Design the camera eye for the head of a small rover model.

- Two sit side by side on a flat steel bar, 9.6 mm wide and 0.8 mm thick. Each is clamped to it by an M4 button screw through its middle.
- The screw's head, 7.6 mm across, stays visible in front and acts as the pupil. The eye must show as a dark ring around it.
- Another 7.6 mm screw head sits on the bar 10 mm from the eye's centre, so the eye has 6.2 mm of radius at most.
- The screw is 8 mm long, and its full thread ends 0.45 mm short of the tip. It has to run through the bar and a 2 mm nut.
- The builder tightens it to 0.1 N m, about 125 N.
- Black, smooth to touch, no painting.
- 60,000 are needed each year.

Black ABS, injection moulded, gives the colour and a smooth surface straight from the tool, and 60,000 a year carries the mould.

The eye is a ring 10 mm across at its back. That leaves a dark border of about 1.2 mm around the screw head, and 1.2 mm to the neighbouring head. It is 3.2 mm long: with the bar and the nut the stack is 6.0 mm, inside the screw's 7.55 mm of full thread.

The front edge is rounded to 1.8 mm, so the ring reads as a lens. A flat about 6.3 mm across remains under the head. Less the bore's chamfer, that is some 13 mm², and 125 N presses on it with about 10 MPa, which ABS stands.

The 4.25 mm bore slips over M4. The outside tapers by 1 degree toward the front so that it leaves the mould, which parts at the flat back.

The model, in CadQuery:

```python
"""Eye."""

import cadquery as cq

LEAD_IN = 0.3
DRAFT = 1
BORE = 4.25  # turns or slips on an M4 screw
EYE_D, EYE_L, EYE_R = 10, 3.2, 1.8

result = (
    cq.Workplane("XY")
    .circle(EYE_D / 2)
    .extrude(EYE_L, taper=DRAFT)
    .faces(">Z")
    .edges()
    .fillet(EYE_R)
    .faces(">Z")
    .workplane(origin=(0, 0, EYE_L))
    .cskHole(BORE, BORE + 2 * LEAD_IN, 90)
)
```
